- Anchors a guide rail to an aluminium ram from inside a slot under the rail.
- Slot: 12 mm wide and 5 mm deep behind 2 mm lips, with a 6 mm mouth. It runs the ram's full length and may wander 0.75 mm to either side of the rail's straight line.
- Rail: 940 mm long, sixteen M4 screws at 60 mm pitch, the first 20 mm from its end. The screws reach 6.3 mm below the rail's seat.
- One guide block can pull 1.2 kN, at worst on a single screw.
- Fitted once by sliding in from the ram's end; indoor use.
- 600 a year.

Sixteen loose nuts would each have to be found through the rail. A single strip with all sixteen threads slides in at once and lines up with the rail's holes.

It is mild steel flat bar, 10 x 4, sawn to the rail's 940 mm, then drilled and tapped M4 in a jig and blackened. In steel, 4 mm of M4 thread holds the 1.2 kN pull easily.

The width follows from the slot. Ten millimetres leaves 1 mm each side, more than the 0.75 mm that the slot wanders, and still bears 2 mm on each lip when centred. Four millimetres of thickness slides easily in the 5 mm depth. The screws, reaching 2 + 4 mm and a little more, use the whole thread.

CAD program (CadQuery, mm):

```python
"""Z nut strip."""

import cadquery as cq


def grid(xs, ys):
    return [(x, y) for y in ys for x in xs]


def row(count, pitch, about=0):
    return [about + pitch * (k - (count - 1) / 2) for k in range(count)]


M4 = 4
RAIL_HOLES = row(16, 60)
Z_RAIL_L = 940
Z_STRIP = (10, 4)


size = Z_STRIP
length = Z_RAIL_L
thread = M4

strip = (
    cq.Workplane("XY", origin=(0, 0, -size[1]))
    .box(length, *size, centered=(True, True, False))
    .faces(">Z")
    .workplane(origin=(0, 0, 0))
    .pushPoints(grid(RAIL_HOLES, [0]))
    .hole(thread)
)

result = strip
```
